Sound from two small loudspeakers has to reach the runner through a cover on the treadmill's console, which also holds the headphone socket.

The cover sits in a recess 464 mm wide at its floor, whose walls open by 1 degree to 465.2 mm at face level. Datum is the middle of the floor's upper edge, brought out to face level; y points up the face, z outward. A fan grille begins at y = -77 at the floor, and its wall leans away from the cover by 0.75 degrees. The recess's floor is at z = -35, with a 40 mm opening for each speaker at (±142, -48). The speakers are mounted behind that 3.5 mm floor by 2.9 mm tapping screws, 27 mm to either side of their centres, 13 mm long, through lugs of 1.5 mm. The socket has an M6 neck, 4.5 mm long, with a nut 1.8 mm high, and should tilt slightly up the face. Nothing may stand above face level. 3,000 a year.

The speakers' own screws can hold the cover too. Four bosses reach down to the recess's floor, and the screws pass through speaker lug and floor into them, with 8 mm of thread. No screw shows on the face.

The cover is injection moulded in ABS, 463 x 76 mm, with about 1.1 mm of gap round it, since the walls of the recess and of the grille lean away. The headphone socket settles the wall: 2.5 mm plus the 1.8 mm nut just fits the 4.5 mm neck.

Over the speakers the face is dished to z = -22. Each side has 40 holes of 4.5 mm, ten by four. Their 636 mm² is half the area of the speaker's opening, while each hole stays small.

In the middle a raised block, 140 mm wide, carries the socket in a 6.6 mm hole on a slope of about 10 degrees. Its highest edge stays 1 mm below face level.

CAD program (FreeCAD, mm):

```python
"""Speaker pod."""

import FreeCAD as App
import Part
from FreeCAD import Vector
from math import atan2, cos, radians, tan

SIDES = (1, -1)
DRAFT = 1
CORE = -0.5
SMALL_PILOT, SMALL_BOSS = 2.3, 6  # for 2.9 tapping screws
FLOOR = -35
PANEL_HALF = 232
GRILLE_TOP = -77
POD_WALL, POD_FLOOR, PORE_D, PORE_PITCH, PORE_X, PORE_Y = 2.5, -22, 4.5, (13.5, 12), 142, -48
SOCKET = (0, -50, -5.5)  # for headphones, on the slope in the pod's middle
SPEAKER_EARS = 27


def pins(points, z, d, length, draft):
    """Round pins standing on z, widening by draft."""
    top = d / 2 + length * tan(radians(draft))
    return [Part.makeCone(d / 2, top, length, Vector(x, y, z)) for x, y in points]


def rectangle(width, depth, y, z):
    """Level rectangular wire, centred on (0, y, z)."""
    a, b = width / 2, depth / 2
    corners = [(-a, y - b, z), (a, y - b, z), (a, y + b, z), (-a, y + b, z)]
    return Part.makePolygon([Vector(*p) for p in corners + corners[:1]])


def rounded_rectangle(width, depth, r, y, z):
    """Level rectangular wire with corner radius r, centred on (0, y, z)."""
    a, b = width / 2 - r, depth / 2 - r
    centres = [(a, y + b), (-a, y + b), (-a, y - b), (a, y - b)]
    arcs = [
        Part.makeCircle(r, Vector(cx, cy, z), Vector(0, 0, 1), 90 * i, 90 * (i + 1))
        for i, (cx, cy) in enumerate(centres)
    ]
    edges = []
    for arc, following in zip(arcs, arcs[1:] + arcs[:1]):
        start = arc.valueAt(arc.LastParameter)
        end = following.valueAt(following.FirstParameter)
        edges += [arc, Part.makeLine(start, end)]
    return Part.Wire(edges)


SPEAKER_SCREWS = [(s * PORE_X + t * SPEAKER_EARS, PORE_Y) for s in SIDES for t in SIDES]


def speaker_pod_body(w):
    grow = 2 * 0.8 * w
    hollow = Part.makeLoft(
        [
            rectangle(428 + grow, 118 + grow, -81, POD_FLOOR - w),
            rectangle(442 + grow, 134 + grow, -73, 1 - w),
        ],
        True,
        True,
    )

    # the raised middle, with drafted sides and a sloping top
    sections = []
    for z, inset in ((-30, w), (10, w + 40 * tan(radians(5)))):
        r = max(4 - inset, 0.5)
        sections.append(rounded_rectangle(140 - 2 * inset, 116 - 2 * inset, r, -72, z))
    drop = w / cos(atan2(9.8 + 14, 140))
    profile = [(-140, -50), (-140, 9.8 - drop), (0, -14 - drop), (0, -50), (-140, -50)]
    slope = Part.Face(Part.makePolygon([Vector(-600, y, z) for y, z in profile]))
    slope = slope.extrude(Vector(1200, 0, 0))
    middle = Part.makeLoft(sections, True, True).common(slope)

    block = Part.makeBox(580, 180, 90 - w, Vector(-290, -130, -90))
    return block.cut(hollow).fuse(middle)


width, depth = 2 * PANEL_HALF - 1, -GRILLE_TOP - 1
narrowing = 2 * 32 * tan(radians(DRAFT))
pod = Part.makeLoft(
    [
        rectangle(width, depth, GRILLE_TOP / 2, 2),
        rectangle(width - narrowing, depth - narrowing, GRILLE_TOP / 2, -30),
    ],
    True,
    True,
)
pod = pod.common(speaker_pod_body(0)).cut(speaker_pod_body(POD_WALL))

pores = []
for s in SIDES:
    for i in range(10):
        for j in range(4):
            x = s * PORE_X + (i - 4.5) * PORE_PITCH[0]
            y = PORE_Y + (j - 1.5) * PORE_PITCH[1]
            pores.append(Part.makeCylinder(PORE_D / 2, 2 * POD_WALL, Vector(x, y, POD_FLOOR - POD_WALL)))
pod = pod.cut(pores)

socket_hole = Part.makeCylinder(6.6 / 2, 8, Vector(SOCKET[0], SOCKET[1] - 0.2, SOCKET[2] + 2 - 8))
pod = (
    pod.cut(socket_hole)
    .fuse(pins(SPEAKER_SCREWS, FLOOR, SMALL_BOSS, POD_FLOOR - FLOOR - 1, 0.6))
    .cut(pins(SPEAKER_SCREWS, FLOOR, SMALL_PILOT, POD_FLOOR - FLOOR - 2, CORE))
)

result = pod.removeSplitter()
Part.show(result)
```
